This mount holds a quadcopter's antennas and leans back by hand, at 15, 30, 45 or 60°. Datum: its bolt axis, along x, with the mount level; y forward, z up.
- Bolt head and nut close on a 7 mm steel tube, 16.5 mm long. The nut, at +x, has an 11.8 mm flange.
- A fixed tongue fills x −2.3 to 0.8. Beside it, to x 2.3, a steel plate of 7.4 mm radius has notches every 15°, between radii 6.65 and 5.8.
- Satellite module, 25 × 25 × 8 mm, facing up, lead out at the front.
- Video antenna in a round holder, 10 mm wide and 6 long, lead below.
- Dipole along x: 4.4 mm body, 2 mm rods. Folded arms pass under the rods, 7.1 mm below the bolt, at every lean.
- The roof plate ends 3.5 mm ahead of the bolt, 14.1 to 16.6 mm up.

All of it weighs 30 g: 1.4 N at full thrust. 1,500 a year.

Clicking by hand and gripping three devices both call for a soft part, so this is moulded TPU.

- **Ears:** 17 mm over both, against a 16.5 mm tube. The bolt squeezes them by a fixed 0.5 mm and stays tight for good. The nut's flange reaches 5.9 mm from the bolt's axis, and at the ear's face the tray's sloping underside starts 4.9 mm above that axis: a plain slope would foul the flange by 1 mm. So the slope has a 12 mm round relief about the bolt, from the ear's face outward. The other side has the same, for the bolt's 10 mm head.
- **Lean:** three nibs inside the slot sit in the plate's notches and share the load. They give way to a firm push.
- **Module:** a seat 24.75 mm square and 6 deep grips it. At 15° the tray's front clears the roof plate by about half a millimetre. Pockets under the module keep the walls even; the front pair stops 1.4 mm short of the reliefs.
- **Video antenna:** the holder presses into a 9.75 mm bore, down to a shoulder with a 7 mm hole for the lead.
- **Dipole:** it snaps through a 3.4 mm mouth into a 4.15 mm seat at y −8.7, z 4.8. At 60° its axis lies 8.7 × sin 60° − 4.8 × cos 60° = 5.1 mm below the bolt, so the rods clear the folded arms by 1 mm.

The part in CadQuery (millimetres):

```python
"""Tail mount."""

import math
import cadquery as cq

GRIP = 0.25
DRAFT = 1
TAIL_STEP = 15
SLOT_HALF, EAR_HALF, EAR_R, KEEL_HALF, SLOT_ROOF = 2.3, 8.5, 6.2, 6.5, 8.4
SPACER_D = 7
RELIEF_D = 12  # for the nut's 11.8 mm flange
RATCHET_T = 1.5
NIB_TIP = 5.8
NIB_ROOT = 6.65
TRAY_HALF, TRAY_Y, TRAY_Z, TRAY_FLOOR, GPS_W = 14.3, -7.8, (9, 16), 10, 25  # seat for a 25 x 25 mm module; at the first notch it clears the top plate by 0.5
MAST_Y, MAST_RIBS, CLIP_D, CLIP_MOUTH, CLIP_WAY = -30.5, (240, 300), 4.4, 3.4, 208
CLIP_AT = (-8.7, 4.8)  # the slot runs on toward the bolt, so that the arms fold under the T antenna at every notch
HOLDER_D = 10
HOLDER_L = 6


def sin(degrees):
    return math.sin(math.radians(degrees))


def cos(degrees):
    return math.cos(math.radians(degrees))


def outline(corners, plane="XY", origin=(0, 0, 0)):
    """A closed wire through corners (x, y, radius)."""
    points, bends = [cq.Vector(*c[:2]) for c in corners], []
    for k, (here, corner) in enumerate(zip(points, corners)):
        back, on = (points[k - 1] - here).normalized(), (points[(k + 1) % len(points)] - here).normalized()
        radius, half = sum(corner[2:]), math.degrees(back.getAngle(on)) / 2
        tangent, bulge = radius * cos(half) / sin(half), radius / sin(half) - radius
        bends.append([here + back * tangent, here + (back + on).normalized() * bulge, here + on * tangent] if radius else [here])
    start = bends[-1][-1]
    wire = cq.Workplane(plane, origin=origin).moveTo(start.x, start.y)
    for bend in bends:
        wire = wire.lineTo(bend[0].x, bend[0].y)
        if len(bend) > 1:
            wire = wire.threePointArc((bend[1].x, bend[1].y), (bend[2].x, bend[2].y))
    return wire.close()


def mirrored(half):
    """The corners of a right half, and those of its left half."""
    return [*half, *[(-c[0], *c[1:]) for c in reversed(half) if c[0]]]


def pairs(x, *ys):
    return [(s * x, y) for y in ys for s in (1, -1)]


def rounded(width, height, radius):
    return cq.Sketch().rect(width, height).vertices().fillet(radius)


def across(corners, x0, x1):
    """An outline in y, z, drawn out from x0 to x1."""
    return outline(corners, "YZ", (x0, 0, 0)).extrude(x1 - x0)


def drafted(corners, z, up, down):
    """Drawn out both ways from a mould's parting, where the outline lies."""
    upper, lower = [outline(corners, "XY", (0, 0, z)).extrude(amount, taper=DRAFT) for amount in (up, -down)]
    return upper.union(lower)


def pin(at, d, x0, x1):
    """A round bar along x through (y, z)."""
    return cq.Workplane("YZ", origin=(x0, *at)).circle(d / 2).extrude(x1 - x0)


RATCHET_X = SLOT_HALF - RATCHET_T


def nibs(first, last, reach):
    """A sector about the bolt, out to a radius, with a rounded tooth at each step of the lean from first to last."""
    half = TAIL_STEP / 2
    teeth = [corner for lean in range(first, last + 1, TAIL_STEP) for corner in ((NIB_TIP, lean, 0.2), (NIB_ROOT, lean + half, 0.3 * (lean < last)))]
    return [(-r * sin(a), r * cos(a), bend) for r, a, bend in ((reach, first - half, 0), (NIB_ROOT, first - half, 0), *teeth, (reach, last + half, 0))]


TRAY_FRONT, TRAY_BACK = TRAY_Y + TRAY_HALF, TRAY_Y - TRAY_HALF
HOLDER_Z, EAR_BORE = TRAY_Z[1] - HOLDER_L, SPACER_D + 0.2


def clip_notch(x0, x1):
    """The T antenna's seat, and its mouth toward the tail."""
    mouth = (
        cq.Workplane("YZ", origin=(x0, *CLIP_AT))
        .transformed(rotate=(0, 0, CLIP_WAY))
        .center(9, 0)
        .rect(18, CLIP_MOUTH)
        .extrude(x1 - x0)
    )
    return pin(CLIP_AT, CLIP_D - GRIP, x0, x1).union(mouth)


def tray_window():
    return (
        cq.Workplane("XZ", origin=(0, TRAY_FRONT - 2.5, TRAY_FLOOR + 2.1))
        .placeSketch(rounded(13, 3.8, 1))
        .extrude(-30)
    )


def tray_cores():
    """Pockets under the satellite module that keep the hips' walls even."""
    cores = []
    for width, length, points in (
        (4, 7, pairs(5.8, -16.5)),
        (3.4, 8, pairs(5.5, -0.5)),  # narrower, beside the reliefs
    ):
        for x, y in points:
            cores.append(
                cq.Workplane("XY", origin=(x, y, TRAY_FLOOR))
                .placeSketch(rounded(width, length, 1))
                .extrude(-4, taper=2 * DRAFT)
            )
    return cores


def mast_core():
    """Between the tray and the holder's seat, from below."""
    return (
        cq.Workplane("XY", origin=(0, TRAY_BACK - 0.8, -2))
        .placeSketch(rounded(9.6, 2.6, 1))
        .extrude(TRAY_Z[1], taper=DRAFT)
    )


nose, (parting, top) = MAST_Y - KEEL_HALF, TRAY_Z
plan = [(KEEL_HALF, nose, KEEL_HALF - 0.1), (KEEL_HALF, TRAY_BACK - 3.5, 7), (TRAY_HALF, TRAY_BACK, 1.5), (TRAY_HALF, TRAY_FRONT, 2)]
hips = mirrored([(KEEL_HALF - 0.3, -10), (KEEL_HALF + 0.1, 3.5), (TRAY_HALF, parting), (TRAY_HALF, top)])
side = [(TRAY_FRONT, top), (nose - 1, top), (nose - 1, 7.5), (-24.5, -1), (-20.5, -1), (-20.5, -6, 1.2), (-15.5, -6, 2), (-10, -3, 3), (0, -3),
        (EAR_R - 1, 0), (EAR_R - 1, parting), (TRAY_FRONT, parting)]
ribs = (
    cq.Workplane("XY")
    .pushPoints([((KEEL_HALF - 0.2) * cos(a), MAST_Y + (KEEL_HALF - 0.2) * sin(a)) for a in MAST_RIBS])
    .circle(0.6)
    .extrude(top)
)
mount = (
    drafted(mirrored(plan), parting, top - parting, parting + 7)
    .union(ribs)
    .intersect(outline(hips, "XZ").extrude(50, both=True))
    .intersect(across(side, -TRAY_HALF, TRAY_HALF))
    .union(across([(-EAR_R, -EAR_R, EAR_R - 0.1), (EAR_R, -EAR_R, EAR_R - 0.1), (EAR_R, parting), (-EAR_R, parting)], -EAR_HALF, EAR_HALF))
    .cut(across([(MAST_Y, -10), (10, -10), (10, SLOT_ROOF), (MAST_Y, SLOT_ROOF)], -SLOT_HALF, SLOT_HALF))  # tongue and coaxial leads
    .union(across(nibs(-TAIL_STEP, TAIL_STEP, SLOT_ROOF + 1), RATCHET_X, SLOT_HALF))
    .cut(pin((0, 0), EAR_BORE, -TRAY_HALF, TRAY_HALF))
)
for x0, x1 in ((EAR_HALF, TRAY_HALF), (-TRAY_HALF, -EAR_HALF)):  # the nut's flange and the bolt's head clear the tray's underside
    mount = mount.cut(pin((0, 0), RELIEF_D, x0, x1))
mount = mount.cut(clip_notch(-TRAY_HALF, TRAY_HALF))
seat = (
    cq.Workplane("XY", origin=(0, TRAY_Y, TRAY_FLOOR))
    .placeSketch(rounded(GPS_W - GRIP, GPS_W - GRIP, 1))
    .extrude(10)
)
for core in (seat, tray_window(), *tray_cores(), mast_core()):
    mount = mount.cut(core)
for d, z0, z1 in ((HOLDER_D - GRIP, HOLDER_Z, top), (7, 0, HOLDER_Z), (HOLDER_D, -5, SLOT_ROOF - 0.5)):  # the holder is pressed down onto a shoulder
    mount = mount.cut(cq.Workplane("XY", origin=(0, MAST_Y, z0)).circle(d / 2).extrude(z1 - z0))

result = mount
```
